The carriage of a vacuum gate valve rolls 339 mm between two flat walls, then stands still while it holds the gate shut. It needs four wheels, 480 a year in all.

Each wheel turns on a stainless double-row bearing, 12 x 32 x 15.9 mm, with a 1.2 mm washer at each side of the inner ring. Bearing and washers sit in a slot 18.6 mm wide. The walls are 40 mm apart, ±1 mm after welding, and the wheel may touch only one at a time.

Locked, a wheel bears 3 kN on a flat pad of hardened 17-4PH. The carriage then bows and tilts the axle by an estimated 0.0024 rad. The load must stay between the bearing's two rows of balls. The wheel's height also sets how far the seal is squeezed.

Life is 80,000 cycles at 1e-9 mbar, with bakes at 150 °C.

Standing load, more than rolling, shapes this wheel. On a straight tread the tilted axle would throw all 3 kN onto one edge. The tread is therefore crowned to a radius of 250 mm. A tilt of 0.0024 rad then moves the contact by only 250 x 0.0024 = 0.6 mm, so it stays between the ball rows.

A crown concentrates the load on a small patch, which would dent soft stainless. The wheel is turned from 17-4PH, aged hard, and ground over its crest, as its diameter enters the seal's squeeze.

The diameter is 38 mm. In the narrowest gap, 39 mm, it still clears the far wall by 1 mm, and around the 32 mm bearing it leaves a rim 3 mm thick.

The bearing is pressed in against a lip 0.8 mm thick. The wheel is 17.5 mm wide, so it runs 0.55 mm clear of the slot on each side.

CAD program (FreeCAD, mm):

```python
"""Wheel. All four on the carriage bear alike. The crown, ground to h7 over its crest, keeps the load
between the bearing's rows when the carriage bows."""

import math

import FreeCAD as App
import Part
from FreeCAD import Vector

GAP = 40
GAP_PLAY = 2
WHEEL_D = GAP - GAP_PLAY
WHEEL_CROWN_R = 250
WHEEL_LIP = 0.8
WHEEL_PRESS = 0.015
WHEEL_BEARING = (12, 18.5, 32, 15.9)  # 3201: bore, inner ring, outside, width


def tyre(d, bearing, crown_r):
    """A wheel with a crowned tread; its bearing is pressed in against a lip."""
    tread, seat, lip = d / 2, (bearing[2] - WHEEL_PRESS) / 2, -bearing[3] / 2
    side = WHEEL_LIP - lip

    # The crown ends where its arc meets the 45 degree chamfers of the sides
    reach = crown_r + side - 0.5
    crown_z = (reach - math.sqrt(2 * crown_r**2 - reach**2)) / 2
    crown_x = tread + side - 0.5 - crown_z

    crown = Part.Arc(Vector(crown_x, 0, -crown_z), Vector(tread, 0, 0), Vector(crown_x, 0, crown_z)).toShape()
    points = [(crown_x, crown_z), (tread - 0.5, side), (seat + 0.5, side), (seat, side - 0.5), (seat, lip),
              (seat - 1.5, lip), (seat - 1.5, -side), (tread - 0.5, -side), (crown_x, -crown_z)]
    rest = Part.makePolygon([Vector(x, 0, z) for x, z in points])
    outline = Part.Face(Part.Wire([crown] + rest.Edges))
    return outline.revolve(Vector(0, 0, 0), Vector(0, 0, 1), 360)


result = tyre(WHEEL_D, WHEEL_BEARING, WHEEL_CROWN_R)
Part.show(result)
```
